A patrol robot's electronics, 2.7 kg and jolted at 3 g, need a carrier that lifts out upward over the battery; build 100 a year. In mm from the front axle (x back, y right), it lies on two plates at y ±138 to ±146, tapped M4 at x 51, 171 and 360, whose ears rise past it at 58 to 105 either side of x 171, and 12 mm cable bundles rise inside them at x 232, y ±130, in clips on the ears whose screw heads, at x 246, reach in to y ±134, and stay behind when it is lifted. Units, screwed from above: computer at (130, -68), M4 on 110 x 112; servo driver (130, 80), 90 x 88; router (305, -86), 44 x 76; receiver (290, -6), 38 across; inertial unit (84, 12), 52 lengthwise; board (302, 80), M3 on 106 x 86; an M5 earth stud at (228, 88).

The load is small: 2.7 kg at 3 g is 80 N over a 276 mm span. A 2 mm sheet, 332 mm long, sees 80 x 276 / 8 / 221 mm³ = 12 MPa. So I laser cut 5052 aluminium, which folds without cracking, and turn up 12 mm lips at front and rear to stiffen the free edges.

All screws must go in from above with the shelf in place, so each unit's hole takes a clinch nut pressed in from below. The board's four holes take pressed standoffs.

Notches clear the plates' ears. Two more, 22 mm wide and reaching in to y ±112, are open to the side, so the shelf lifts off the cable bundles without anyone pulling leads through a hole. Bare, their cut edges stand 4 mm from the bundles and can chafe them when the robot is jolted, so I have a plastic edge strip with a 1.5 mm wall glued into each of these two notches, after anodising and before the shelf goes in. It leaves the bundles 2.5 mm, and ends at y ±133, so that the shelf still lies flat on the plates. The sheet is anodised, which insulates, so the spot round the earth stud is masked.

The model, in OpenSCAD:

```openscad
// Shelf. x and y run from the front axle, but z runs up from the floor, 125 below it; the plates carry the shelf at z 246.

$fn = 96;
eps = 0.01;

SIDES = [-1, 1];  // left, right
CLINCH_3 = 4.2;  // clinch nuts: shank
CLINCH_4 = 5.4;
BODY_X = 171;
FRAME_Y = 138;
PLATE_T = 8;
SHEET_T = 2;
PLATE_Y = FRAME_Y + PLATE_T;
EDGE_Y = FRAME_Y + PLATE_T / 2;
SHELF_X = [40, 372];  // it lies on the side plates and lifts out upward
SHELF_Z = 248;
SHELF_LIP = 12;
SHELF_SCREW_X = [51, BODY_X, 360];
SHELF_SCREW_D = 5;
EAR = [58, 105];
PLATE_R = 6;
SHELF_UNITS = [  // x, y, then half the spacing of the feet along x and y
    [130, -68, 55, 56],  // Computer
    [130, 80, 45, 44],   // Servo driver
    [305, -86, 22, 38],  // Router
    [290, -6, 0, 19],    // Satellite receiver
    [84, 12, 26, 0],     // Inertial unit
];
CHASSIS_BOARD_AT = [302, 80];
CHASSIS_BOARD_HOLES = [106, 86];
NOTCH_X = [220, 242];  // a glued edge strip with a 1.5 mm wall lines each of these notches, out to y 133
NOTCH_Y = [112, 133];
NOTCH_R = 8;
SHELF_BOND = [228, 88];

module grid(length, width, x = 0, y = 0) {
    for (i = SIDES, j = SIDES)
        translate([x + i * length / 2, y + j * width / 2]) children();
}

module rounded(length, width, radius) {
    offset(r = radius)
        square([length - 2 * radius, width - 2 * radius], center = true);
}

// The room inside the fold, inset from the sheet's outer skin.
module trough(inset, over = 0) {
    bend = 2 * SHEET_T;
    low = SHELF_Z - SHEET_T + bend;
    hull() {
        for (x = [SHELF_X[0] + bend, SHELF_X[1] - bend])
            translate([x, low]) circle(r = bend - inset);
        translate([SHELF_X[0] + inset, low])
            square([SHELF_X[1] - SHELF_X[0] - 2 * inset, SHELF_Z + SHELF_LIP - low + over]);
    }
}

module folded() {
    rotate([90, 0, 0])
        linear_extrude(height = 2 * (PLATE_Y + 2), center = true)
            difference() {
                trough(0);
                trough(SHEET_T, eps);
            }
}

// A notch in the shelf that is open to the side, so that the shelf lifts off the harness.
module riser_notch(side) {
    translate([(NOTCH_X[0] + NOTCH_X[1]) / 2, side * (PLATE_Y + 2)])
        rounded(NOTCH_X[1] - NOTCH_X[0], 2 * (PLATE_Y + 2 - NOTCH_Y[0]), NOTCH_R);
}

module openings() {
    // notches round the ears and their clips
    grid(EAR[0] + EAR[1], 2 * (NOTCH_Y[1] + 10), BODY_X)
        rounded(EAR[1] - EAR[0] + 2 * PLATE_R + 2, 20, 2);
    for (x = SHELF_SCREW_X, s = SIDES)
        translate([x, s * EDGE_Y]) circle(d = SHELF_SCREW_D);
    translate(SHELF_BOND) circle(d = SHELF_SCREW_D);
    for (u = SHELF_UNITS)
        grid(2 * u[2], 2 * u[3], u[0], u[1]) circle(d = CLINCH_4);
    grid(CHASSIS_BOARD_HOLES[0], CHASSIS_BOARD_HOLES[1], CHASSIS_BOARD_AT[0], CHASSIS_BOARD_AT[1])
        circle(d = CLINCH_3);
    for (s = SIDES) riser_notch(s);
}

difference() {
    folded();
    translate([0, 0, SHELF_Z - SHEET_T - eps])
        linear_extrude(height = SHEET_T + 2 * eps) openings();
}
```
